The robot's base must permanently show its type, serial number and year, readable while the robot stands on its machine.

The place is the upright side face of the foot. Measured from the foot's underside, the flat strip there runs from 0 to 10 mm high over the middle 90 mm of the face. Above it the edge rounds off, and anything that reached over the rounding would lift. The face is cast and painted, and must not be drilled.

People will wipe it with oily rags, and boxes will brush along it. It may stand out by 1 mm at most. Quantity: 200 a year, each with its own number.

A flat strip and a ban on drilling lead to a thin plate that is glued on. It is laser cut from 0.5 mm 5052 sheet, then tumbled and painted; aluminium won't rust under oily rags.

The height is 9 mm, which leaves 0.5 mm above and below on the 10 mm strip. It takes two lines of 3 mm letters with 1 mm between and around them. The length of 54 mm holds type, number and year side by side, within the strip's 90 mm.

The corners have a 1 mm radius, so that they don't catch a rag. At 0.5 mm thick, the plate stands out by half of what is allowed. The lettering differs on every plate and is no part of this blank.

The model, in FreeCAD:

```python
"""Nameplate. The origin is the middle of its glued face, 5 mm above the foot's underside; y points up and z away from the foot."""

import FreeCAD as App
import Part
from FreeCAD import Vector

NAMEPLATE = (54, 9)
FOIL_T = 0.5


def flat_piece(across, along, thickness, radius):
    """A plate on z = 0 with rounded corners."""
    plate = Part.makeBox(across, along, thickness, Vector(-across / 2, -along / 2, 0))
    corners = [e for e in plate.Edges if abs(e.BoundBox.ZLength - thickness) < 0.01]
    return plate.makeFillet(radius, corners)


result = flat_piece(*NAMEPLATE, FOIL_T, 1)
Part.show(result)
```
